Design the leg of a walking spider toy, from hip to foot. Take the hip as the origin, with x toward the knee: the knee joint is at (27, 0) and the middle of the foot's tip at (62.5, -19.5). A second knee position about 21 mm from the hip should let a child choose a longer step. Hip and knee each turn on a 3.5 mm pin that belongs to another link. Each pin has two 1.9 mm lugs centred 1.8 mm out, with undersides 4 mm above the link's face. At the hip, the line through the lugs must pass only at -20° to the x axis, and at the knee only at -45°; walking never comes near either. Normally the foot carries under 1 N, but a child holding it at mid-step puts about 10 N across the tip. One shape must serve both ends of the toy; 800,000 a year, for smooth indoor floors.

A single arc through hip, knee and foot gives the claw its shape, and the second knee hole sits on the same arc. All three eyes are 3.6 mm thick, which leaves 0.4 mm of play under the lugs. Their keyholes are cut at the angles asked for.

The held foot sets the section. Just below the knee the moment is about 10 × 37 = 370 N mm. There the web is 1.6 mm thick and just over 8 mm deep, with a section modulus of about 17 mm³. That gives 22 MPa, a little over half the yield of clear ABS. From there the leg tapers to a round tip of 1.5 mm radius, since the moment falls to nothing. A rib along the middle, 3 mm thick, stiffens the thin web sideways.

Web, rib and eyes are symmetrical about the middle plane, so the leg can be turned over for the other end of the toy. The injection mould splits on that plane and is gated at the hip.

The part in build123d (millimetres):

```python
"""Leg."""

import math
from build123d import *

LEAD_IN = 0.3
HIP_TO_KNEE = 27  # this hole gives the short step, of 21 mm
HIP_TO_SPARE_KNEE = 21  # this one the long step, of 32 mm
FOOT = (62.5, -19.5)  # middle of the tip, from the hip: toward the knee and across
FOOT_R = 1.5
EYE_T = 3.6
LINK_EDGE = 0.4
KEYHOLE_D, NOTCH_D, NOTCH_BLEND = 3.7, 2.2, 0.8
LUG_OFFSET = 1.8
HIP_KEY = -20
KNEE_KEY = -45
LEG_WEB_T, LEG_HALF_WIDTHS = 1.6, (4.6, 3.9, FOOT_R)  # at hip, middle and tip
LEG_RIB_T, LEG_RIB_HALF_WIDTHS = 3, (1.2, 1.1, 0.7)
HIP_BOSS_D = 7.6
LEG_KNEE_BOSS_D = 7
BOSS_EDGE = 0.25
HANGING = (Align.CENTER, Align.CENTER, Align.MAX)
SIDES = (-1, 1)


def polar(radius, degrees, centre=(0, 0)):
    return centre[0] + radius * math.cos(math.radians(degrees)), centre[1] + radius * math.sin(math.radians(degrees))


def heading(start, end):
    return math.degrees(math.atan2(end[1] - start[1], end[0] - start[0]))


def mouth(d):
    """The lead-in of a hole that opens upward at z = 0."""
    with BuildPart() as cone:
        Cone(d / 2 - LEAD_IN, d / 2 + LEAD_IN, 2 * LEAD_IN, align=HANGING)
    return cone.part


def mouths(d, top, bottom):
    """A lead-in at both ends of a hole along z."""
    with BuildPart() as cones:
        with Locations(Location((0, 0, top)), Location((0, 0, bottom), (180, 0, 0))):
            add(mouth(d))
    return cones.part


def keyhole(top, bottom, angle=0):
    """Through an eye: a bore, and two notches for the lugs that blend into it."""
    with BuildPart() as hole:
        with BuildSketch(Plane.XY.offset(bottom)) as outline:
            Circle(KEYHOLE_D / 2)
            with PolarLocations(LUG_OFFSET, 2, angle):
                Circle(NOTCH_D / 2)
            fillet([v for v in outline.vertices() if abs(math.dist((v.X, v.Y), (0, 0)) - KEYHOLE_D / 2) < 1e-4
                    and min(math.dist((v.X, v.Y), polar(side * LUG_OFFSET, angle)) for side in SIDES) < NOTCH_D / 2 + 1e-4], NOTCH_BLEND)
        extrude(amount=top - bottom)
        add(mouths(KEYHOLE_D, top, bottom))
    return hole.part


LEG_ARC_Y = (FOOT[0] * (FOOT[0] - HIP_TO_KNEE) + FOOT[1] ** 2) / (2 * FOOT[1])
LEG_ARC_CENTRE = (HIP_TO_KNEE / 2, LEG_ARC_Y)  # one arc runs through hip, knee and foot
LEG_ARC_R = math.hypot(*LEG_ARC_CENTRE)
SPARE_KNEE = (HIP_TO_SPARE_KNEE, LEG_ARC_Y + math.sqrt(LEG_ARC_R**2 - (HIP_TO_SPARE_KNEE - HIP_TO_KNEE / 2) ** 2))


def claw(half_widths):
    """A round-ended taper along the leg's arc."""
    first, last = heading(LEG_ARC_CENTRE, (0, 0)), heading(LEG_ARC_CENTRE, FOOT)
    stations = list(zip((first, (first + last) / 2, last), half_widths))
    outer, inner = ([polar(LEG_ARC_R + side * half, angle, LEG_ARC_CENTRE) for angle, half in stations] for side in (1, -1))
    with BuildSketch() as shape:
        with BuildLine():
            ThreePointArc(*outer)
            ThreePointArc(outer[-1], polar(half_widths[-1], last - 90, FOOT), inner[-1])
            ThreePointArc(*inner)
            ThreePointArc(inner[0], polar(half_widths[0], first + 90), outer[0])
        make_face()
    return shape.sketch


def slab(outline, thickness, edge=LINK_EDGE):
    """An outline extruded to both sides of z = 0, its rims rounded."""
    with BuildPart() as body:
        extrude(outline, thickness / 2, both=True)
        fillet(body.faces().filter_by(Plane.XY).edges(), edge)
    return body.part


def discs(*circles):
    with BuildSketch() as shape:
        for centre, d in circles:
            with Locations(centre):
                Circle(d / 2)
    return shape.sketch


knees = [(HIP_TO_KNEE, 0), SPARE_KNEE]
with BuildPart() as leg:
    add(slab(claw(LEG_HALF_WIDTHS), LEG_WEB_T))
    add(slab(claw(LEG_RIB_HALF_WIDTHS), LEG_RIB_T))
    add(slab(discs(((0, 0), HIP_BOSS_D), *[(knee, LEG_KNEE_BOSS_D) for knee in knees]), EYE_T, BOSS_EDGE))
    add(keyhole(EYE_T / 2, -EYE_T / 2, HIP_KEY), mode=Mode.SUBTRACT)
    with Locations(*knees):
        add(keyhole(EYE_T / 2, -EYE_T / 2, KNEE_KEY), mode=Mode.SUBTRACT)

result = leg.part
```
